- Spins under a mower's deck at 3,050 r/min and carries two swinging blades.
- Datum: the crankshaft axis and the hub's seat, which faces down.
- Hub: 76 mm seat, a pilot 38 mm in diameter and 5.5 mm long, four M8 threads on a 57 mm circle. A 35 mm washer is bolted to the pilot's end.
- Blades: each hangs below on an M10 shoulder bolt, 200 mm from the axis, on opposite sides. The shoulder is 4.5 mm long. A blade weighs 0.2 kg, with its centre of mass 47 mm beyond the bolt.
- Load: each blade pulls outward with 0.2 × 0.247 × 319² ≈ 5.0 kN. Torque is 14 N m. Stones strike it.
- Sand and wet grass scour it.
- Dealers must be able to take it off without disturbing the hub.
- 600 a year.

The two pulls balance through the plate, but they act below it. In a 6 mm plate the blade's middle is 5.5 mm under the plate's, so 5.0 kN also bends it with 28 N m. Across the bolt hole, 37.7 mm of width remains: 122 MPa from bending and 22 from tension. Wear steel of 450 HB takes that with ample reserve for stones, and resists scouring sand.

Six millimetres is also more than the pilot's 5.5, so the pilot ends inside the plate. The bore is 38.25 mm. It centres the carrier closely, and passes over the 35 mm washer when the four M8 bolts are out.

The outline wraps a 41 mm radius at the hub and 24 mm at each end with straight flanks, 448 mm long in all. It is the same on both sides of the axis, so the flat laser-cut piece starts near balance. Grinding the heavy end, with the blades on, finishes it.

The part in FreeCAD (millimetres):

```python
"""Blade carrier. It is balanced with its two blades on. The origin is on the crankshaft's axis, at the plate's underside; the hub's seat is at z = 6"""

import math
import FreeCAD as App
import Part
from FreeCAD import Vector

SIDES = (-1, 1)  # left, right
EDGE_BREAK = 0.3  # large sheets are brushed to this where a hand meets their cut edges
CLEAR = {3: 3.4, 5: 5.5, 6: 6.6, 8: 9, 10: 11, 12: 13.5}  # clearance holes, ISO 273
BLADE_PIVOT_R = 200
CARRIER_T = 6
CARRIER_END_R = 24
CARRIER_PCD = 57
BLADE_HUB_D = 76
PILOT_D = 38


def turned(radius, degrees, centre=(0, 0)):
    return Vector(centre[0] + radius * math.cos(math.radians(degrees)), centre[1] + radius * math.sin(math.radians(degrees)), 0)


def tangents(circles):
    """Outward directions of the straight runs of a band round circles (x, y, r), listed anticlockwise."""
    pairs = zip(circles, [*circles[1:], circles[0]])
    return [math.degrees(math.atan2(b[1] - a[1], b[0] - a[0]) - math.acos((a[2] - b[2]) / math.dist(a[:2], b[:2]))) for a, b in pairs]


def band_face(circles):
    """The face inside a band that lies round circles."""
    ways = tangents(circles)
    edges = []
    for k, (x, y, r) in enumerate(circles):
        after = circles[(k + 1) % len(circles)]
        start = ways[k - 1]
        sweep = (ways[k] - start) % 360
        end = turned(r, ways[k], (x, y))
        edges.append(Part.Arc(turned(r, start, (x, y)), turned(r, start + sweep / 2, (x, y)), end).toShape())
        edges.append(Part.LineSegment(end, turned(after[2], ways[k], after)).toShape())
    return Part.Face(Part.Wire(edges))


def break_outline(sheet, t, edge):
    """Breaks the outline of a sheet t thick, not yet drilled, on both its faces. An edge of 0 leaves it as cut."""
    if not edge:
        return sheet
    return sheet.makeChamfer(edge, [line for line in sheet.Edges if line.BoundBox.ZLength < t / 2])


CARRIER_BOLTS = [turned(CARRIER_PCD / 2, a) for a in (45, 135, 225, 315)]
edge = EDGE_BREAK

hub = (0, 0, BLADE_HUB_D / 2 + 3)
left, right = [(s * BLADE_PIVOT_R, 0, CARRIER_END_R) for s in SIDES]
carrier = band_face([right, hub, left, hub]).extrude(Vector(0, 0, CARRIER_T))
carrier = break_outline(carrier, CARRIER_T, edge)

# Holes stay square
holes = [Part.makeCylinder((PILOT_D + 0.25) / 2, CARRIER_T + 2, Vector(0, 0, -1))]
for p in CARRIER_BOLTS:
    holes.append(Part.makeCylinder(CLEAR[8] / 2, CARRIER_T + 2, p - Vector(0, 0, 1)))
for s in SIDES:
    holes.append(Part.makeCylinder(10.3 / 2, CARRIER_T + 2, Vector(s * BLADE_PIVOT_R, 0, -1)))

result = carrier.cut(Part.makeCompound(holes))
Part.show(result)
```
